This part carries the user's load on a hollow joint motor and turns in its two bearings. Millimetres; z runs rearward from the output face.
- Load: 24 spigot, 2 long; six M3 screws on a 40 circle, reaching 4. 330 N any way, 2.42 N m.
- Cables need an 18 bore right through.
- Bearing inner rings: bore 25, outside 28.4, z 7.2 to 14.2 and 18.6 to 25.6.
- A clamping nut behind them: 25 pilot to z 28.7, then M23 x 0.5 to z 32.2.
- Steel rim: bore 74, outside 76, z 3.5 to 24.
- 28 magnets inside the rim, 5.6 wide, evenly spaced, fronts at z 6.3.
- Stationary neighbours: bearing hub, radius 19.75, from z 7.2; coil ends, radius 27 to 33.4, from z 4; stator core, radius 26.1 to 35, from z 6.3; a board with a 23.5 hole, z 32.8 to 34; the cover, at z 36.7.
- 1,000 a year.

Flange and shaft are one piece, so no joint between them can work loose. It is aluminium 6061-T6 for low mass. Shaft, spigot and bore are turned in one chucking to run true; ribs, slots and holes are milled.

- The journal is 24.98 mm, so inner rings slide on with adhesive. The 27 mm shoulder touches the inner ring only.
- The bore is 20 mm. The 22 mm tail passes the board and ends 0.4 mm short of the cover, which keeps cables off the electronics.
- The flange is a 1 mm web with six ribs 1.6 mm wide. They stop at z 3, 1 mm from the coils.
- Near the hub, 6 mm wide spokes rise to z 6.6. They hold blind M3 threads 4.5 mm deep and clear the bearing hub by 0.6 mm.
- The 73.96 mm spigot takes the rim with adhesive. Its 28 slots, 5.8 mm wide, space the magnets.

The part in CadQuery (millimetres):

```python
"""Rotor cap. Output flange and hollow shaft in one piece."""

import math
import cadquery as cq

BODY_D = 76
BORE_D = 20
CAP_RIM = 3.5
EDGE = 0.5  # chamfer round the output face
SEAM = 0.15  # chamfer on each side of a seam
LEAD_IN = 0.3
BODY_R, BORE_R = BODY_D / 2, BORE_D / 2
PITCH = {2: 0.4, 3: 0.5, 4: 0.7}
DRILL_ANGLE = 140
DRILL_PAST = 2  # pitches of drilled hole under a thread
STACK_FRONT = 6.3
RING_BORE = 74
SPIGOT_D = RING_BORE - 0.04  # room for retaining adhesive: a press fit would yield hot and let go cold
POLES = 28
MAGNET_T = 1.5
MAGNET_LENGTH = 15
MAGNET_SLOT = 5.8  # between the cap's fingers
SPIGOT_BORE_R = 36
CAP_WEB, RIB_TOP, RIB_W = 1, 3, 1.6
SPOKE_TOP, SPOKE_W, SPOKE_R = 6.6, 6, 23.5
CAP_HUB_R, CAP_POCKET_R, CAP_FILLET = 13.7, 35.8, 4.2
OUTPUT_PCD, OUTPUT_HOLES, OUTPUT_THREAD, OUTPUT_DEPTH = 40, 6, 3, 4.5
RECESS_D, RECESS_DEPTH = 24, 2.5  # H7, centres the load
BEARING_BORE = 25
FRONT_BEARING = 7.2
JOURNAL_D = BEARING_BORE - 0.02  # the inner rings always slide on; retaining adhesive of medium strength cures under the preload, and lets go cold under a press
SHOULDER_D = 27
JOURNAL_END = 28
LOCK_THREAD = 23
LOCK_END = 32.2
RELIEF_D, RELIEF_W = 22.2, 1.3
TAIL_D, TAIL_END = 22, 36.3


def polar(radius, angle):
    return radius * math.cos(math.radians(angle)), radius * math.sin(math.radians(angle))


OUTPUT_PLACES = [polar(OUTPUT_PCD / 2, 360 / OUTPUT_HOLES * i) for i in range(OUTPUT_HOLES)]


def turned(outline):
    """The solid of an outline of (radius, z) points."""
    return cq.Workplane("XZ").polyline(outline).close().revolve(360, (0, 0, 0), (0, 1, 0))


def drill_depth(thread, depth):
    """How deep the point of the tap drill goes."""
    return depth + DRILL_PAST * PITCH[thread] + (thread - PITCH[thread]) / 2 / math.tan(math.radians(DRILL_ANGLE / 2))


def tapped_hole(thread, depth):
    """A blind tapped hole with a chamfered mouth, from z = 0 upwards."""
    r, core, drilled = thread / 2, (thread - PITCH[thread]) / 2, depth + DRILL_PAST * PITCH[thread]
    return turned([(0, 0), (r + SEAM, 0), (r, SEAM), (r, depth), (core, depth), (core, drilled), (0, drill_depth(thread, depth))])


def off_axis(point):
    return math.hypot(point.x, point.y)


def cap_pockets():
    """The six pockets between the ribs of the cap."""
    floor = cq.Workplane("XY", origin=(0, 0, CAP_WEB))
    pockets = floor.circle(CAP_POCKET_R).circle(CAP_HUB_R).extrude(FRONT_BEARING)
    rib = floor.rect(2 * BODY_R, RIB_W).extrude(FRONT_BEARING)
    spoke = floor.slot2D(OUTPUT_PCD + SPOKE_W, SPOKE_W).extrude(FRONT_BEARING)
    for i in range(OUTPUT_HOLES // 2):  # each rib and spoke crosses the whole cap
        angle = 360 / OUTPUT_HOLES * i
        for bar in (rib, spoke):
            pockets = pockets.cut(bar.rotate((0, 0, 0), (0, 0, 1), angle))
    return (
        pockets.edges("|Z")
        .filter(lambda e: abs(off_axis(e.Center()) - OUTPUT_PCD / 2) > 0.5)
        .fillet(CAP_FILLET)
    )


spigot, journal, thread, tail = SPIGOT_D / 2, JOURNAL_D / 2, LOCK_THREAD / 2, TAIL_D / 2
cap = turned([
    (RECESS_D / 2 + LEAD_IN, 0), (BODY_R - EDGE, 0), (BODY_R, EDGE), (BODY_R, CAP_RIM - SEAM), (BODY_R - SEAM, CAP_RIM),
    (spigot, CAP_RIM), (spigot, FRONT_BEARING - LEAD_IN), (spigot - LEAD_IN, FRONT_BEARING),
    (journal, FRONT_BEARING), (journal, JOURNAL_END - LEAD_IN), (journal - LEAD_IN, JOURNAL_END),
    (RELIEF_D / 2, JOURNAL_END), (RELIEF_D / 2, JOURNAL_END + RELIEF_W), (thread, JOURNAL_END + RELIEF_W),
    (thread, LOCK_END - (thread - tail)), (tail, LOCK_END), (tail, TAIL_END - SEAM), (tail - SEAM, TAIL_END),
    (BORE_R + LEAD_IN, TAIL_END), (BORE_R, TAIL_END - LEAD_IN), (BORE_R, RECESS_DEPTH + LEAD_IN), (BORE_R + LEAD_IN, RECESS_DEPTH),
    (RECESS_D / 2, RECESS_DEPTH), (RECESS_D / 2, LEAD_IN)])

for floor, inner in ((SPOKE_TOP, SHOULDER_D / 2), (RIB_TOP, SPOKE_R)):  # room for the hub and the coil ends
    cap = cap.cut(
        cq.Workplane("XY", origin=(0, 0, floor)).circle(SPIGOT_BORE_R).circle(inner).extrude(FRONT_BEARING)
    )

cap = cap.cut(cap_pockets())  # pockets between the ribs

cap = cap.cut(  # slots that space the magnets
    cq.Workplane("XY", origin=(0, 0, STACK_FRONT))
    .polarArray(RING_BORE / 2, 0, 360, POLES)
    .rect(4 * MAGNET_T, MAGNET_SLOT)
    .extrude(MAGNET_LENGTH)
)

output_hole = tapped_hole(OUTPUT_THREAD, OUTPUT_DEPTH)
for x, y in OUTPUT_PLACES:
    cap = cap.cut(output_hole.translate((x, y, 0)))

result = cap
```
